- A push key for the work light of a fume extractor. It must also glow green or red, from two LEDs below it, to show the filter's state.
- Datum: key axis and the lid's top face; mm, z up.
- Lid: hole 10.2 at z 0, widening to 12.4 at z −3. The lid lifts off the key on a path leaning 17°.
- Console, which keeps the key when the lid is up: plate from z −7 to −5 with a 10.8 hole; guide faces below it at y ±8.3.
- Next key: its edge is at x −8.3.
- Switch: plunger top at z −4, or −14 for its board; travel 0.25 at 3.5 N. A rubber buffer, 4 across and 3 thick, lies on it and allows a 1.2 stroke when pushed hard. The board must then take the force.
- LEDs: y ±4.5; keep 1.3 clear over the board.
- 8,000 a year.

The key has to carry light as well as a finger, so it is injection moulded in PC with a frosted dome. Two stubs stand over the LEDs, and the shank's wall leads their light up into the dome.

The dome is 8 mm across and rises 2.6 mm. Below it the shank widens at 20° a side, more than the lean of the lid's 17° path, so the lid clears it with 1.1 mm all round.

A flange 16 mm wide sits 0.5 mm under the console's plate and holds the key captive. With 0.3 mm to each guide face, it also stops the key from turning.

Two legs end 1.2 mm above the board. A hard push squeezes the buffer until they land, and the board takes the rest. The stubs end 2.5 mm above the board, so 1.3 mm remains over it even then. The inside is cored out, with a socket wide enough for the buffer to bulge.

CAD program (CadQuery, mm):

```python
"""Light key. A light pipe: two stubs stand over the filter lamps, and the shank's wall leads their light into the frosted dome."""

from math import radians, tan
import cadquery as cq

TOP = 107
WALL = 3
GAP = 0.3
DRAFT = 1
KEY_X = (214.7, 229.7)
LIGHT_DOME = (8, 2.6)
KEY_Y = -47
KEY_CONE = 20
SWITCH_H = 10
KEY_PLAY = 0.5
KEY_STROKE = 1.2
FLANGE_W = 16
BUFFER_D = 4
BUFFER_T = 3
LED_Y = 4.5
LED_ROOM = 1.3
CONSOLE_Z = (87, 102)
CONSOLE_T = 2
KEY_AT = cq.Vector(sum(KEY_X) / 2, KEY_Y, 93)
KEY_FLANGE = CONSOLE_Z[1] - CONSOLE_T - KEY_PLAY - TOP  # a key's origin lies in the lid's top face
KEY_FOOT = KEY_FLANGE - 1.5


def both_sides(shape):
    return shape.union(shape.mirror("XZ"))


def pad(origin, w, h, r, depth, draft=DRAFT):
    """A rounded block that is w x h at its origin and narrows away from it."""
    less = abs(depth) * tan(radians(draft))
    sections = []
    for at, d in ((0, 0), (depth, less)):
        section = cq.Sketch().rect(w - 2 * d, h - 2 * d)
        if r:
            section = section.vertices().fillet(r - d).reset()
        sections.append(section.moved(cq.Location(cq.Vector(0, 0, at))))
    return cq.Workplane("XY", origin=origin).placeSketch(*sections).loft(ruled=True)


def key_shank(dome):
    return dome[0] + 2 * WALL * tan(radians(KEY_CONE))


def key_hollow(dome):
    """Cores a key out and ends in a socket with room for the buffer to bulge."""
    r, room, socket = key_shank(dome) / 2, BUFFER_D / 2 + GAP, KEY_AT.z + SWITCH_H + BUFFER_T - TOP
    return (
        cq.Workplane("XZ")
        .polyline([(0, KEY_FOOT), (r - 1.5, KEY_FOOT), (r - 1.7, -WALL - 0.5), (room + 0.1, socket - 1.5), (room, socket), (0, socket)])
        .close()
        .revolve(360, (0, 0), (0, 1))
    )


def key(dome):
    (d, high), r = dome, key_shank(dome) / 2
    top = cq.Solid.makeLoft(
        [
            cq.Wire.makeCircle(f * d / 2, cq.Vector(0, 0, high * (1 - f ** 2.4)), cq.Vector(0, 0, 1))
            for f in (1, 0.85, 0.65, 0.4, 0.15)
        ]
    )
    shank = (
        cq.Workplane("XZ")
        .polyline([(0, KEY_FLANGE), (r + 0.1, KEY_FLANGE), (r, -WALL), (d / 2, 0), (0, 0)])
        .close()
        .revolve(360, (0, 0), (0, 1))
    )
    # a flange under the console, and two legs that stop on the board
    flange = pad((0, 0, KEY_FOOT), 2 * r + 2, FLANGE_W, 1, KEY_FLANGE - KEY_FOOT)
    legs = both_sides(pad((0, FLANGE_W / 2 - 1.1, KEY_FOOT), 3, 1.5, 0, KEY_AT.z + KEY_STROKE - TOP - KEY_FOOT))
    return shank.union(cq.Workplane(obj=top)).union(flange).union(legs).cut(key_hollow(dome))


stubs = both_sides(pad((0, LED_Y + 0.6, KEY_FOOT), 2.6, 2.8, 0, KEY_AT.z + LED_ROOM + KEY_STROKE - TOP - KEY_FOOT))

result = key(LIGHT_DOME).union(stubs)
```
